Below the deck of a turning cassette elevator, a flat disc with three optical switches hangs from the mounting plate on three identical supports, so 600 are needed a year. They stand on a 62 mm radius round the spindle and hold the disc's top face 152.3 mm below the plate's underside; an M4 screw comes through the plate from above and another through the disc from below, reaching 10.5 and 9 mm past those faces. A belt runs round the spindle's pulley with its back at 54.3 mm radius, the disc with its switches weighs about 80 g, and a 10 N tug on the switch cable should move the disc by well under the 0.8 mm within which a switch reads its station.

Stiffness matters here, since the weight is under 1 N. I use plain round rods of aluminium 6061-T6, 9.5 mm in diameter, turned to length and anodised.

Taken as three free cantilevers, which is the worst way to count them, they give under a 10 N tug (10 / 3) x 152³ / (3 x 69,000 x 400) = 0.14 mm, well inside the 0.8 mm window.

The diameter also has to pass the belt. At 62 mm radius the rod's inner side lies at 57.25 mm, 3 mm outside the belt's back.

Length is the one size that counts, because the three rods together set the disc's height and level: 152.26 mm between the end faces. Each end has an M4 thread 12 mm deep, enough for the longer screw, with 2.75 mm of wall round it. Both ends are alike, so a rod can't be fitted upside down.

CAD program (build123d, mm):

```python
"""Cage rod."""

from build123d import *

UP = (0, 0, 1)
DOWN = (0, 0, -1)
ON_BASE, UNDER_FACE = (Align.CENTER, Align.CENTER, Align.MIN), (Align.CENTER, Align.CENTER, Align.MAX)
SHEET_THICK = 3.04
PITCH = {2.5: 0.45, 3: 0.5, 4: 0.7, 5: 0.8, 6: 1, 8: 1.25, 12: 1.75}
MOUNT_Z = 157.5
DISC_Z = 2.2
DISC_TOP = DISC_Z + SHEET_THICK
CAGE_ROD_D = 9.5


def seat(at, way):
    """A place on a face: z points out of the face."""
    return Location(Plane(origin=at, z_dir=way))


def holes(points, way, d, depth):
    with Locations(*[seat(at, way) for at in points]):
        Cylinder(d / 2, depth, align=UNDER_FACE, mode=Mode.SUBTRACT)


def drilled(points, way, d, depth):
    """Blind holes that end in the drill's point."""
    holes(points, way, d, depth)
    with Locations(*[seat(at, way) * Pos(0, 0, -depth) for at in points]):
        Cone(0, d / 2, 0.3 * d, align=UNDER_FACE, mode=Mode.SUBTRACT)


def tapped(points, way, d, depth, further=3):
    """Blind threads; the tap drill goes some pitches further."""
    drilled(points, way, d - PITCH[d], depth + further * PITCH[d])
    holes(points, way, d, depth)


height = MOUNT_Z - DISC_TOP
with BuildPart() as rod:
    Cylinder(CAGE_ROD_D / 2, height, align=ON_BASE)
    chamfer(rod.edges().filter_by(GeomType.CIRCLE), 0.4)
    tapped([(0, 0, height)], UP, 4, 12)
    tapped([(0, 0, 0)], DOWN, 4, 12)

result = rod.part
```
